Customers bolt their own robot body, up to 100 kg with its centre from 40 mm ahead of the middle to 55 mm behind it and at most 200 mm over the plate, to this plate on top of a mobile base. Positions in mm from the base's middle, x sideways, y rearward.

- Posts below: M8 threads at (±75, -100) and (±111, 116), for countersunk screws.
- Customer's bolts: M8 at (±79, -44) and (±78, 61), with nuts below.
- Spare holes: M3 threads at (±77, -36), (±37, 7), (±37, 57) and (±62, 52), and plain 5.5 mm holes at (±112, 198).
- A control panel lies on top at the rear: 180 wide, from y = 82 back to a radius of 233, with M4 screws at (±84; 96, 194). Its switches, up to 26 across with their nuts, hang down at (0, 196) and (±38, 196), and cables rise through its middle.
- A lidar dome, 50 across, stands at (0, -197) and must stay uncovered.
- The base is 500 across; nothing may overhang it.
- Hands touch the edges.
- Yearly quantity: 200.

The bolts sit about 56 mm inside the posts, so each side of the plate works as a short beam. With the body's centre 55 mm behind the middle, each rear post carries 981/2 × 155/216 = 352 N, which gives 19,400 N mm at the rear bolts. Half the plate's width there, less the bolt hole, has a modulus of 261 mm³ at 4 mm, so the stress is 74 MPa. If only half of that width works, it doubles, still under S235's 235 MPa yield. With the centre 40 mm ahead, each front post carries 981/2 × 156/216 = 354 N, and the front bolts' section of 243 mm³ sees 82 MPa, or 163 over half its width.

The rear posts also stand 33 mm further out than the bolts, so their load crosses the plate aslant. The narrowest section on its way is the 42.7 mm between the window's front corner and the sloping shoulder, 44.5 mm from the post. There 352 × 44.5 = 15,700 N mm meets 114 mm³, which gives 138 MPa. Stopping adds to that. With the full load the base slows at 1.45 m/s², and a centre 200 mm up then throws 100 × 1.45 × 200 / 216 = 134 N onto one pair of posts, 67 N each. In a forward stop the front bolts' section sees 97 MPa, or 194 over half its width. In a stop from reverse the neck carries 419 N and sees 164 MPa.

Half the neck alone would see 327 MPa, past yield. But the post's load spreads at about 45° to each side, and over 44.5 mm that takes in the whole neck. Whole section against whole section, the neck is the plate's most stressed, and it too stays under yield.

The plate is laser cut. It is 200 mm wide in front and ends at y = -130, 42 mm short of the dome. Behind, it widens to 248 mm to reach the rear posts, and its edge follows a radius of 238 mm, inside the base.

A window 152 mm wide lets switches and cables through and leaves a 48 mm strip on each side. The panel's M4 holes are tapped in those strips.

A full M8 countersink is deeper than 4 mm. I stop it at 14.5 mm across, so the heads stand about 1.7 mm proud, and a customer's body must clear them. The outline and window are chamfered 0.4 mm on both faces for hands.

The part in build123d (millimetres):

```python
"""Payload plate."""

from build123d import *

DRUM_R = 250
POSTS = [(s * x, y) for x, y in ((75, -100), (111, 116)) for s in (1, -1)]
PLATE_T = 4
PLATE_FRONT, PLATE_REAR_R, PLATE_NOSE_X, PLATE_TAIL_X, PLATE_CORNER = -130, 238, 100, 124, 15
PLATE_SHOULDER = (54, 78)
PLATE_HOLES = {9: [(79, -44), (78, 61)], 5.5: [(112, 198)]}
PLATE_TAPS = [(77, -36), (37, 7), (37, 57), (62, 52)]
PLATE_SINK = 14.5
PLATE_WINDOW_X, PLATE_WINDOW_Y, PLATE_WINDOW_R = 76, 88, 221
PANEL_SCREWS = [(s * 84, y) for y in (96, 194) for s in (1, -1)]
CLEAR = {3: 3.4, 4: 4.5, 5: 5.5, 6: 6.6, 8: 9}
EDGE_BREAK = 0.4  # on the cut edges that a hand meets
SINK = 2.24  # ISO 10642 head, in thread diameters
LOW = (Align.CENTER, Align.CENTER, Align.MIN)
CUT = Mode.SUBTRACT
SIDES = (1, -1)


def mirrored(points):
    return [(s * x, y) for x, y in points for s in SIDES]


def outline(corners, plane=Plane.XY):
    """A sketch through corners (u, v) or (u, v, radius)."""
    with BuildSketch(plane) as sketch:
        with BuildLine():
            Polyline(*[c[:2] for c in corners], close=True)
        make_face()
        for u, v, *radius in corners:
            if radius:
                fillet(sketch.vertices().sort_by_distance((u, v, 0))[0], radius[0])
    return sketch.sketch


def rod(d, z0, z1, at=((0, 0),), mode=Mode.ADD):
    with Locations(*[(x, y, z0) for x, y in at]):
        Cylinder(d / 2, z1 - z0, align=LOW, mode=mode)


def bore(d, z0, z1, at=((0, 0),)):
    rod(d, z0, z1, at, CUT)


def countersunk(d, top, thickness, at, head=None):
    with Locations(*[(x, y, top) for x, y in at]):
        CounterSinkHole(CLEAR[d] / 2, (head or SINK * d) / 2, thickness, 90)


half = [(PLATE_NOSE_X, PLATE_FRONT, PLATE_CORNER), (PLATE_NOSE_X, PLATE_SHOULDER[0], PLATE_CORNER), (PLATE_TAIL_X, PLATE_SHOULDER[1], PLATE_CORNER), (PLATE_TAIL_X, DRUM_R)]
with BuildPart() as plate:
    with BuildSketch() as shape:
        add(outline(half + [(-x, *rest) for x, *rest in half[::-1]]))
        Circle(PLATE_REAR_R, mode=Mode.INTERSECT)
        fillet(shape.vertices().group_by(Axis.Y)[-1], 2)
    extrude(amount=PLATE_T)
    with BuildSketch() as window:
        with Locations((0, PLATE_WINDOW_Y)):
            Rectangle(2 * PLATE_WINDOW_X, DRUM_R, align=(Align.CENTER, Align.MIN))
        Circle(PLATE_WINDOW_R, mode=Mode.INTERSECT)
        fillet(window.vertices(), 4)
    extrude(amount=PLATE_T, mode=CUT)
    for d, points in PLATE_HOLES.items():
        bore(d, 0, PLATE_T, mirrored(points))
    chamfer(plate.faces().filter_by(Plane.XY).edges(), EDGE_BREAK)
    bore(3, 0, PLATE_T, mirrored(PLATE_TAPS))
    bore(4, 0, PLATE_T, PANEL_SCREWS)
    countersunk(8, PLATE_T, PLATE_T, POSTS, PLATE_SINK)

result = plate.part
```
